When the carriers stand at their home station, the cam plate on their outer side is exposed to knocks. Shield it from outside with a fixed piece on the track.

Datum is the middle of the track's top face. The track's lip has two M6 threads, 53 mm out and 300 mm apart. The carrier is 550 mm long and its underside passes 10 mm above the track. Its neck reaches 28 mm out. The cam's screw heads reach 73.3 mm out. The cam's upper edge is 36 mm above the track and rises in the middle to 58 mm: a 90 mm flat with a 65 mm ramp at each end.

The carrier runs through at up to 1.5 m/s and must touch nothing. Twenty a year, in a welding hall.

Shielding needs an upright wall, and the threads need a flat base: an angle, then. It is cut from 3 mm S235 and bent once along its 550 mm length.

The base reaches in to 34 mm from the track's middle, 6 mm clear of the carrier's neck. With button heads, sheet and screw stand about 6.3 mm high under a carrier that passes at 10 mm. The holes are 6.6 mm.

The wall's inner face stands 79 mm out, 5.7 mm beyond the cam's screw heads. Its upper edge copies the cam: 36 mm high, rising to 58 mm over the same flat and ramps. The cam is thus shielded along its whole length, except behind a 110 x 18 mm slot under the hump.

CAD program (CadQuery, mm):

```python
"""Home guard. y runs inward from the outer corner, z up."""

import cadquery as cq

TUBE_H = 200
TUBE_Z = 750
PAD_T = 25
TRACK_Z = TUBE_Z + TUBE_H + PAD_T
TRACK_W = 120
TRACK_H = 137
TRACK_WALL = 14
COVER_T = 3
COVER_OUT = 79
COVER_IN = 34
LIP_Y = (TRACK_W - TRACK_WALL) / 2
CARRIER_L = 550
CARRIER_TOP = 1148
CAM_RISE = 22
CLEARANCE = {5: 5.5, 6: 6.6, 8: 9, 10: 11, 12: 13.5, 14: 15.5, 16: 17.5, 20: 22}


def pair(x, y=0):
    return [(-x, y), (x, y)]


CAM_BOLT_X = 150


def both_sides(half):
    return half + [(-x, y) for x, y in half[::-1]]


def angle(length, leg_y, leg_z, t):
    """Sheet bent square along X, its outer corner on the axis, the inner radius one thickness."""
    return (
        cq.Workplane("YZ")
        .moveTo(2 * t, 0)
        .lineTo(leg_y, 0)
        .lineTo(leg_y, t)
        .lineTo(2 * t, t)
        .tangentArcPoint((t, 2 * t), relative=False)
        .lineTo(t, leg_z)
        .lineTo(0, leg_z)
        .lineTo(0, 2 * t)
        .tangentArcPoint((2 * t, 0), relative=False)
        .close()
        .extrude(length / 2, both=True)
    )


def cam_edge(height):
    """The upper edge of a strip with a hump in its middle, right half."""
    return [(CARRIER_L / 2, height), (110, height), (45, height + CAM_RISE)]


height = CARRIER_TOP - TRACK_Z - TRACK_H
outline = (
    cq.Workplane("XZ")
    .polyline(both_sides([(CARRIER_L / 2, 0), *cam_edge(height)]))
    .close()
    .extrude(COVER_OUT, both=True)
)
slot = cq.Workplane("XZ").center(0, height).slot2D(110, 18).extrude(-COVER_T)
bolt_holes = (
    cq.Workplane("XY")
    .pushPoints(pair(CAM_BOLT_X, COVER_OUT + 3 - LIP_Y))
    .circle(CLEARANCE[6] / 2)
    .extrude(COVER_T)
)

result = (
    angle(CARRIER_L, COVER_OUT + 3 - COVER_IN, height + CAM_RISE, COVER_T)
    .intersect(outline)
    .cut(slot)
    .cut(bolt_holes)
)
```
